This shaft carries a toy quadcopter's propeller and its drive gear, and goes up through its bearings from below. Heights are from the gear's lower face: the gear's plastic bore is 2.0 mm and 4 mm long; two sintered bushes of 2.0 mm bore sit at 4.5 to 7.5 and 23.7 to 26.7; above them the propeller's hub has a 1.98 mm bore that ends at 37.2 with a flat on one side, 0.73 mm from the axis and from 35.8 up, and a 1.2 mm screw crosses it at 34.3, parallel to that flat. The propeller pulls up with 0.65 N and takes up to 12 mN m, at 5,900 rpm and in damp air. Four go into each of 120,000 craft a year.

At 480,000 a year, heading from wire is the cheap way to a shoulder. The 3.2 mm head, 0.8 thick, takes the force of pressing on the gear, then the lift.

Above it a knurl of 2.06 mm runs for 3.4 mm. It bites into the gear's 2.0 mm bore and carries the torque without a brass hub. The rest is ground to 1.96 mm, which passes the bushes with 0.04 mm of play.

The shaft is 38 mm long and ends at the floor of the propeller's bore. A flat on the last 1.6 mm, 0.7 mm from the axis, turns the propeller to the one position where the cross holes meet. The 1.25 mm hole is drilled from a jig that locates on the same flat. Torque puts 12 / 1.96 = 6 N on each side of the screw.

Stainless 304 heads well and does not rust in the bushes.

CAD program (OpenSCAD, mm):

```openscad
// Propeller shaft, standing on its head at z = 0; the gear's lower face is at z = 0.8.
//
// CROSS_Z, FLAT_Z, POD_DECK, GEAR_Z and SHAFT_Z are heights above the ground under the craft, where that face is at 23.7.

$fn = 96;

CROSS_Z = 58;
CROSS_HOLE = 1.25;
FLAT_X = 0.7;  // a flat at the shaft's tip lines up the cross holes
FLAT_Z = 59.3;
POD_DECK = 30;
POD_PLATE = 1.2;
SHAFT_D = 2;
BUSH_FLANGE = 0.6;
END_FLOAT = 0.5;  // between the gear's boss and the lower bush; the chain scatters by 0.3, and damp takes 0.1
PRESS = 0.06;  // interference of the knurl in the gear
BREAK = 0.2;  // chamfers of bush and shaft
GEAR_BOSS = 4;
GEAR_Z = POD_DECK - POD_PLATE - BUSH_FLANGE - END_FLOAT - GEAR_BOSS;
SHAFT_HEAD_D = 3.2;
SHAFT_HEAD = 0.8;
SHAFT_LONG = 38;
KNURL_LONG = 3.4;
SHAFT_Z = GEAR_Z - SHAFT_HEAD;
JOURNAL_D = SHAFT_D - 0.04;
SEAT_D = SHAFT_D + PRESS;

// Radius and height along the propeller shaft: head, knurled seat of the gear, journal.
module shaft_profile(journal = JOURNAL_D) {
    head = SHAFT_HEAD_D / 2;
    seat = SEAT_D / 2;
    knurl_end = SHAFT_HEAD + KNURL_LONG;
    polygon([
        [0, 0],
        [head - BREAK, 0],
        [head, BREAK],
        [head, SHAFT_HEAD],
        [seat + BREAK, SHAFT_HEAD],
        [seat, SHAFT_HEAD + BREAK],
        [seat, knurl_end],
        [journal / 2, knurl_end + BREAK],
        [journal / 2, SHAFT_LONG - 2 * BREAK],
        [journal / 2 - BREAK, SHAFT_LONG],
        [0, SHAFT_LONG]
    ]);
}

module shaft() {
    difference() {
        rotate_extrude() shaft_profile();
        translate([FLAT_X, -SHAFT_D / 2, FLAT_Z - SHAFT_Z])
            cube(SHAFT_D);
        translate([0, 0, CROSS_Z - SHAFT_Z])
            rotate([90, 0, 0])
                cylinder(d = CROSS_HOLE, h = 2 * SHAFT_D, center = true);
    }
}

shaft();
```
